- Front end of a small air-cooled motor: carries its front bearing and joins it to a spindle.
- Datum: the spindle's rear face, forward positive.
- Spindle: pilot bore Ø26.5, 2.5 deep, then an M26 × 0.75 thread from 3 to 8.5. Its Ø10.8 shaft end starts at 4, and a nut with a 14 mm hexagon at 8.
- Motor tube: Ø29.9, ends at −6, with an M27 × 0.75 thread 5.5 deep and a Ø26 bore behind it.
- Bearing 6 × 13 × 5, from −12 to −7.
- Winding head: Ø22, ends at −13, must not be touched.
- Stator core: Ø26, ends at −16.5. Most of the air comes out of grooves in its rim, which must stay open.
- A Ø10.2 coupling turns from −6.5 forward, at 40,000 rpm.
- 100 normal litres of air a minute must pass forward.
- The motor slides through a Ø30 bore.
- A spanner must reach it. 300 a year.

Bearing, tube and spindle must share one axis, so a single turned piece has a close-fitting pilot beside each thread: Ø25.98 in the tube and Ø26.48 in the spindle. The threads only pull. 303 stainless matches the shell and stands in the exhaust air without a coating.

The rear is hollowed to Ø23.6, which leaves 0.8 mm round the winding head and 1 mm in front of it. The wall there is still 1.2 mm. A lip bored to Ø11 backs the bearing and clears the coupling by 0.4 mm. In front, a Ø21 room surrounds the coupling and the spindle's shaft end.

Ten Ø2.5 vents on an 18 mm circle carry the air through the web. Together they give 49 mm², and each leaves 1.25 mm to the bearing's bore. The part's rear end stops 1 mm short of the stator core, which keeps the grooves open: their air turns inward through this gap, which gives 74 mm².

The Ø29.9 flange is 6 mm wide and has two flats for a 27 mm spanner, so nothing stands out beyond the tube. The spanner must be a thin one, of 5.5 mm at most: a common one is too thick to go in between tube and spindle.

The part in OpenSCAD (millimetres):

```openscad
// Front shield. Its rear end is z = 0, 15.5 mm behind the spindle's rear face, and +Z points forward.
// Names that end in _Z are stations on a scale that has the spindle's rear face at MOTOR_Z = 22.

$fn = 96;
eps = 0.01;

LOCATE = 0.02;
FINE = 0.75;  // fine threads and their reliefs
RELIEF_W = 1.5;
MOTOR_BEARING = [6, 13, 5];
MOTOR_Z = 22;
MOTOR_D = 29.9;
MOTOR_THREAD = 26;
MOTOR_NOSE_L = 8.5;
MOTOR_AF = 27;
MOTOR_PILOT_D = 26.5;
MOTOR_PILOT_L = 1.5;
MOTOR_THREAD_Z = MOTOR_Z + MOTOR_PILOT_L + RELIEF_W;
TUBE_END_Z = 16;
TUBE_THREAD = 27;
TUBE_THREAD_L = 5.5;
STATOR_D = 26;
WINDING_ROOM_D = 23.6;
FRONT_SHIELD_Z = 6.5;
MOTOR_BEARING_Z = 10;
SHIELD_LIP_D = 11;
DOG_ROOM_D = 21;
DOG_ROOM_Z = 17;
VENTS = 10;
VENT_PCD = 18;
VENT_D = 2.5;

pilot = STATOR_D - LOCATE;
thread_z = TUBE_END_Z - TUBE_THREAD_L - 0.5;
floor_z = MOTOR_BEARING_Z + MOTOR_BEARING[2];
end = MOTOR_Z + MOTOR_NOSE_L;

// Diameter of the relief behind an outside thread.
function relief(thread, pitch = FINE) = thread - 1.6 * pitch;

// The point at a distance from one point towards another.
function towards(from, to, distance) = from + (to - from) / norm(to - from) * distance;

// Half section of a round piece: corners are [diameter, z] or [diameter, z, chamfer]; the station origin becomes z = 0.
module section(corners, origin = 0) {
    n = len(corners);
    points = [for (c = corners) [c[0] / 2, c[1] - origin]];
    polygon([
        for (i = [0 : n - 1])
            each len(corners[i]) > 2
                ? [for (j = [(i + n - 1) % n, (i + 1) % n]) towards(points[i], points[j], corners[i][2])]
                : [points[i]]
    ]);
}

// What two spanner flats take away, from that height up.
module flats(across, z, height) {
    for (side = [-1, 1])
        translate([-20, side * (across / 2 + 10) - 10, z])
            cube([40, 20, height]);
}

difference() {
    rotate_extrude()
        section([
            [WINDING_ROOM_D, FRONT_SHIELD_Z, 0.2],
            [pilot, FRONT_SHIELD_Z, 0.4],
            [pilot, thread_z],
            [TUBE_THREAD, thread_z + 0.6],
            [TUBE_THREAD, TUBE_END_Z - RELIEF_W],
            [relief(TUBE_THREAD), TUBE_END_Z - RELIEF_W],
            [relief(TUBE_THREAD), TUBE_END_Z],
            [MOTOR_D, TUBE_END_Z, 0.3],
            [MOTOR_D, MOTOR_Z, 0.3],
            [MOTOR_PILOT_D - LOCATE, MOTOR_Z],
            [MOTOR_PILOT_D - LOCATE, MOTOR_Z + MOTOR_PILOT_L, 0.3],
            [relief(MOTOR_THREAD), MOTOR_Z + MOTOR_PILOT_L],
            [relief(MOTOR_THREAD), MOTOR_THREAD_Z],
            [MOTOR_THREAD, MOTOR_THREAD_Z],
            [MOTOR_THREAD, end, 0.6],
            [DOG_ROOM_D, end, 0.3],
            [DOG_ROOM_D, DOG_ROOM_Z],
            [SHIELD_LIP_D, DOG_ROOM_Z],
            [SHIELD_LIP_D, floor_z],
            [MOTOR_BEARING[1], floor_z],
            [MOTOR_BEARING[1], MOTOR_BEARING_Z, 0.4],
            [WINDING_ROOM_D, MOTOR_BEARING_Z]
        ], origin = FRONT_SHIELD_Z);

    for (k = [0 : VENTS - 1])
        rotate([0, 0, (180 + 360 * k) / VENTS])
            translate([VENT_PCD / 2, 0, -eps])
                cylinder(d = VENT_D, h = end - FRONT_SHIELD_Z + 2 * eps);

    flats(MOTOR_AF, TUBE_END_Z - FRONT_SHIELD_Z - eps, MOTOR_Z - TUBE_END_Z + 2 * eps);
}
```
